On a walking exoskeleton, each leg hangs from the waist frame by two hinges so that it can swing out sideways. This piece is one half of such a hinge, and the same piece must serve on the upper and the lower plate.

Measured from the hinge axis:
- The plates' outer faces are flush, 5.2 mm inboard. Their edges meet level with the axis at 0°.
- Each plate has two M5 threads, 11 mm from the axis and 19 mm apart.
- The pin is 5 mm steel, with 36 mm between its head and its clip.
- On the lower plate, a ring begins 17.5 mm below the axis. A moving bracket passes 16.8 mm outboard.
- The swing must end firmly at 45°.
- Load: 570 N per hinge, along the plates.
- Indoor use, greased by hand. 16 a year.

Two identical leaves have to mesh, so each gets two knuckles about 9 mm wide with gaps to match. A second leaf turned half round fills the gaps. The knuckle radius is 5 mm, which clears the plate face by 0.2 mm.

The 45° stop is built in. Each knuckle has a sloping heel, and at full swing it lies on the floor of the other leaf's gap, 5.1 mm from the axis. No separate stop is needed.

The leaf reaches 9 mm outboard and 17 mm down, inside both limits. M5 cap screws sit in 5.2 mm deep counterbores, so nothing stands out toward the moving bracket, and 9 mm of metal stays under the heads.

Milled 6061-T6 is enough: 570 N on 17.8 × 5 mm of bore is 6.4 MPa.

The part in CadQuery (millimetres):

```python
"""Hinge leaf. Two knuckles; a second leaf turned half round meshes with it. The heels meet the other leaf at full abduction."""

import math
import cadquery as cq

CLEARANCE = {3: 3.4, 4: 4.5, 5: 5.5, 6: 6.6}
COUNTERBORE = {4: (7.5, 4.2), 5: (9, 5.2)}  # diameter, depth: ISO 4762 heads
END_PLAY = 0.1
ABDUCTION = 45
LEAF_W = 36
LEAF_H = 17
LEAF_OUT = 9
KNUCKLE_R = 5
HINGE_PIN_D = 5
LEAF_BACK, LEAF_SCREW_PITCH, LEAF_SCREW_UP = 5.2, 19, 11


def polar(r, angle):
    return r * math.cos(math.radians(angle)), r * math.sin(math.radians(angle))


floor, knuckle = KNUCKLE_R + END_PLAY, LEAF_W / 4
heel = (floor - LEAF_OUT * math.sin(math.radians(ABDUCTION))) / math.cos(math.radians(ABDUCTION))
tangent = polar(KNUCKLE_R, 90 - ABDUCTION)

leaf = (
    cq.Workplane("ZY")
    .moveTo(-KNUCKLE_R, 0)
    .lineTo(-LEAF_BACK, -floor)
    .lineTo(-LEAF_BACK, -LEAF_H)
    .lineTo(LEAF_OUT, -LEAF_H)
    .lineTo(LEAF_OUT, heel)
    .lineTo(*tangent)
    .threePointArc((0, KNUCKLE_R), (-KNUCKLE_R, 0))
    .close()
    .extrude(LEAF_W / 2, both=True)
)

gaps = (
    cq.Workplane("XY")
    .pushPoints([(-knuckle / 2, -floor), (1.5 * knuckle, -floor)])
    .box(knuckle + END_PLAY, LEAF_H, 2 * LEAF_H, centered=(True, False, True))
)
pin = cq.Workplane("YZ").circle(HINGE_PIN_D / 2).extrude(LEAF_W / 2, both=True)
leaf = leaf.cut(gaps).cut(pin)

leaf = (
    leaf.faces(">Z")
    .workplane(origin=(0, -LEAF_SCREW_UP, LEAF_OUT))
    .pushPoints([(-LEAF_SCREW_PITCH / 2, 0), (LEAF_SCREW_PITCH / 2, 0)])
    .cboreHole(CLEARANCE[5], *COUNTERBORE[5])
)

result = leaf
```
